Inside a sewer crawler, loose leads lie near open gears. A guard on each side must keep them apart. Make 400 a year, with no money for a mould.

Datum: top of the board tray (304 mm long), x from its middle, y from the centre plane.
- Spur gears turn beyond y = 33 mm and rise 13 mm above the tray. They reach x = ±166.5 mm and turn below the tray too. Some leads also run past the tray's ends and under it.
- A bevel gear, 61.3 mm across, turns about an axis at x = 0, 26 mm below the datum, between y = 18 and 27.5 mm. The tray is cut away for it over x = ±34 mm, from y = 16 mm outward.
- Two circuit boards end at y = 29 mm and must sit 3 mm above the tray. Their M3 screws stand at x = ±64 and ±148 mm, y = 25 mm.
- The lid is 14.5 mm up beyond y = 30 mm.
- Dry; the only load is the leads.

The guard has to be a long fence, a hood and four spacers in one. Printing in PA12 powder does that without a tool, and at 400 a year a mould would not pay.

The fence is 304 mm long and 1.6 mm thick, with its faces at y = 29.4 and 31 mm. That leaves 0.4 mm to the boards and 2 mm to the spur gears. It stands 14 mm high, 0.5 mm under the lid, so no lead slips over.

Over the tray's cut-out a hood closes the bevel gear in. Its underside is 6.2 mm up and the gear's tip 4.7 mm, so 1.5 mm remains.

Four lugs, 3 mm thick, space the boards and are held by the boards' own screws. The outer holes are 296 mm apart, and a print of that length can be off by several tenths. The holes are therefore 3.8 mm for M3.

The guard keeps only the leads on the tray from the teeth. The outer spur gears run 14.5 mm past the fence's ends, and leads beyond the ends and under the tray pass as close as 7 mm to the teeth with nothing between. A skirt on the fence can't close that off, as it would have only 0.7 mm between the tray's edge and the shafts' ends. The wiring's designer is therefore asked for bonded tie mounts on the body's floor and on each drive motor's side that faces away from the nearer spur gears, at most 50 mm apart, that hold these leads without slack inside y = ±26 mm, 7 mm clear of the teeth. The body's end walls must stay bare, as a motor slides to 1.5 mm from its wall before it lifts out. The ties on that motor are cut first, and new ones are put on once it is back. The wiring doesn't have these mounts yet. Until it does, those leads can reach the teeth, and the crawler must not be driven.

The model, in CadQuery:

```python
"""Gear guard. The top of the board tray, the datum, lies at z = 126."""

import cadquery as cq

BRACKET_TOP = 123
TRAY_L = 304
TRAY_T = 3
TRAY_WAIST = (68, 32)
BOARD_SPACER = 3
BOARD_X = 106
BOARD_HOLES = (84, 50)
GUARD_Y, GUARD_WALL, GUARD_TOP, HOOD_Z, GUARD_LUG = 31, 1.6, 140, 132.2, 7  # a fence along each gear train, with a hood over its bevel gear
GUARD_HOLE = 3.8  # wide for M3: the printed guard spans both boards


def corners(u, v):
    return [(-u, -v), (u, -v), (u, v), (-u, v)]


BOARD_POINTS = corners(BOARD_HOLES[0] / 2, BOARD_HOLES[1] / 2)

inside, half, ledge = GUARD_Y - GUARD_WALL, TRAY_WAIST[0] / 2, TRAY_WAIST[1] / 2
floor, posts = BRACKET_TOP + TRAY_T, [(s * BOARD_X + x, y) for s in (1, -1) for x, y in BOARD_POINTS if y > 0]


def hood(wall, top):
    """A block against the fence, with its two free upright edges rounded."""
    return (
        cq.Workplane("XY", origin=(0, ledge - wall, floor))
        .box(2 * (half + wall), inside - ledge + wall, top - floor, centered=(True, False, False))
        .edges("|Z and <Y")
        .fillet(6.5 + wall)
    )


# stands on the tray and ends 0.5 under the lid, so no lead on the tray gets to the teeth; the other leads still need tie mounts in the wiring; its lugs space the boards
guard = (
    cq.Workplane("XY", origin=(0, inside, floor))
    .box(TRAY_L, GUARD_WALL, GUARD_TOP - floor, centered=(True, False, False))
    .edges("|Z")
    .fillet(0.5)
    .union(hood(GUARD_WALL, HOOD_Z + GUARD_WALL).cut(hood(0, HOOD_Z)))
)

r = GUARD_LUG / 2
for x, y in posts:
    lug = (
        cq.Workplane("XY", origin=(0, 0, floor))
        .moveTo(x - r, inside)
        .lineTo(x - r, y)
        .threePointArc((x, y - r), (x + r, y))
        .lineTo(x + r, inside)
        .close()
        .moveTo(x, y)
        .circle(GUARD_HOLE / 2)
        .extrude(BOARD_SPACER)
    )
    guard = guard.union(lug)

result = guard
```
